- It props an instrument shelf on a blast wheel's casing and holds the fixed pivot of an air cylinder.
- Positions are x from the machine's centre, distance from the work wall, and height above its base.
- Shelf: underside at height 509, over x = 110 to 249 and distances 359 to 455; joined permanently.
- Casing: an ear with an M6 thread at x = 156, distance 398.7, height 371. Its face slopes 35°, rising toward the wall. A loose shim, 2 mm nominal, lies on it. The M6 screw has a large washer under its head, 22 mm across and 2 mm thick.
- Shelf and casing belong to separate weldments, which may miss each other by 2 mm sideways.
- Cylinder: 32 mm body lying along x at distance 392.8, pivoting at x = 205, height 462, on a shoulder screw with an M6 end that points at the wall.
- The cylinder pulls 206 N along x. The instruments weigh about 1 kg.
- Vibration and dust. 10 a year.

One folded piece of 4 mm mild steel S235 does both jobs. It is laser-cut, folded once, tapped, and welded to the shelf.

The upright is 32 mm wide and turns at its foot to lie on the sloping ear. The hole there is 11 mm for an M6 screw, which allows 2.5 mm any way and so covers the 2 mm error; the shim takes up height. The screw's head, 10 mm across flats and about 11.5 across corners, would hardly bear on this hole's edge, so the 22 mm washer must lie under it; it still laps the hole's edge all round when the screw stands right over to one side.

Beside the upright, in the same plane, a wing runs out to x = 219 and down to height 430. It carries the pivot's M6 thread. Its rear face stands 2 mm clear of the cylinder's body, which keeps the screw's overhang short.

The 206 N act about 20 mm from the middle of the sheet, making 4.1 N m. Across the wing's 79 mm height that is about 20 MPa.

CAD program (build123d, mm):

```python
"""Shelf stay. Carries the cylinder's pivot, and stands on the casing's right ear; its wide hole and its shim take up what the weldments stray.
z is the height above the machine's base, and y is minus the distance from the wall."""

from math import cos, radians, sin
from build123d import *

PLATE = 6
TILT, WHEEL_Y, WHEEL_Z = 35, -306, 392
CASE_IN = 30
TOP_T = 6
COVER_AT = CASE_IN + TOP_T
STAY_BOLT = (156, -88)
STAY_HOLE = 11
STAY_SHIM = 2
CAGE_AT = COVER_AT + PLATE
SPOUT_FLANGE_T = 4
SPOUT_AT = CAGE_AT + PLATE


def on_case(along, up):
    """The machine's y and z of a point in the casing's frame."""
    c, s = cos(radians(TILT)), sin(radians(TILT))
    return (WHEEL_Y + along * c - up * s, WHEEL_Z + along * s + up * c)


def case_along(y, up):
    """How far along the casing its plane at that height meets the upright plane y."""
    return (y - WHEEL_Y + up * sin(radians(TILT))) / cos(radians(TILT))


UP = Vector(0, -sin(radians(TILT)), cos(radians(TILT)))
FEED_Y, FEED_Z = on_case(0, SPOUT_AT + SPOUT_FLANGE_T)
VALVE_H = 44
VALVE_Z = 487
STROKE = 50
LEVER_OUT = 57
PIVOT_X = 205
CYLINDER_Y, CYLINDER_Z = FEED_Y - LEVER_OUT, VALVE_Z - STROKE / 2
STAY_T, STAY_Y = 4, CYLINDER_Y + 22
OUTLET_Z = VALVE_Z + VALVE_H / 2
LOW = (Align.CENTER, Align.CENTER, Align.MIN)


def contour(*corners, mode=Mode.ADD):
    """A polygon in the open sketch; a corner's third number is its radius."""
    add(rounded(corners), mode=mode)


def rounded(corners):
    with BuildSketch() as shape:
        Polygon(*[c[:2] for c in corners], align=None)
        for corner in corners:
            if len(corner) > 2:
                fillet(shape.vertices().sort_by_distance(corner[:2])[0], corner[2])
    return shape.sketch


def holes(places, d):
    with Locations(*places):
        Circle(d / 2, mode=Mode.SUBTRACT)


def folded(line, thick, radius):
    """The section of a folded sheet: the line is one face, and the metal lies to its left."""
    points = [Vector(p) for p in line]
    ways = [(b - a).normalized() for a, b in zip(points, points[1:])]
    lefts = [Vector(-w.Y, w.X) for w in ways]
    near, far = [tuple(points[0])[:2]], [tuple(points[0] + lefts[0] * thick)[:2]]
    for k, point in enumerate(points[1:-1]):
        to_left = ways[k].cross(ways[k + 1]).Z > 0
        mitre = point + (lefts[k] + lefts[k + 1]) * thick / (1 + lefts[k].dot(lefts[k + 1]))
        near.append((point.X, point.Y, radius + thick * to_left))
        far.append((mitre.X, mitre.Y, radius + thick * (not to_left)))
    return rounded([*near, tuple(points[-1])[:2], tuple(points[-1] + lefts[-1] * thick)[:2], *far[::-1]])


def aimed(at, way):
    return Location(Plane(origin=at, z_dir=way))


def bore(at, way, d, depth, point=False):
    """A hole in the open part, from a point along a direction; a blind one may end in the drill's point."""
    with Locations(aimed(at, way)):
        Cylinder(d / 2, depth, align=LOW, mode=Mode.SUBTRACT)
    if point:
        core = d * 0.82
        with Locations(aimed(Vector(at) + Vector(way) * depth, way)):
            Cone(core / 2, 0, core * 0.3, align=LOW, mode=Mode.SUBTRACT)


sole = COVER_AT + STAY_SHIM
knee = on_case(case_along(STAY_Y, sole), sole)
left, right = STAY_BOLT[0] - 16, STAY_BOLT[0] + 16
with BuildPart() as stay:
    extrude(Plane.YZ.offset(left) * folded([on_case(STAY_BOLT[1] - 16, sole), knee, (STAY_Y, OUTLET_Z)], STAY_T, STAY_T), right - left)
    with BuildSketch(Plane.XZ.offset(-STAY_Y)):
        contour((right, OUTLET_Z), (right, CYLINDER_Z - 32), (PIVOT_X + 14, CYLINDER_Z - 32, 6), (PIVOT_X + 14, OUTLET_Z))
        holes([(PIVOT_X, CYLINDER_Z)], 6)
    extrude(amount=STAY_T)
    bore((STAY_BOLT[0], *on_case(STAY_BOLT[1], sole - 1)), UP, STAY_HOLE, 2 * STAY_T)

result = stay.part
```
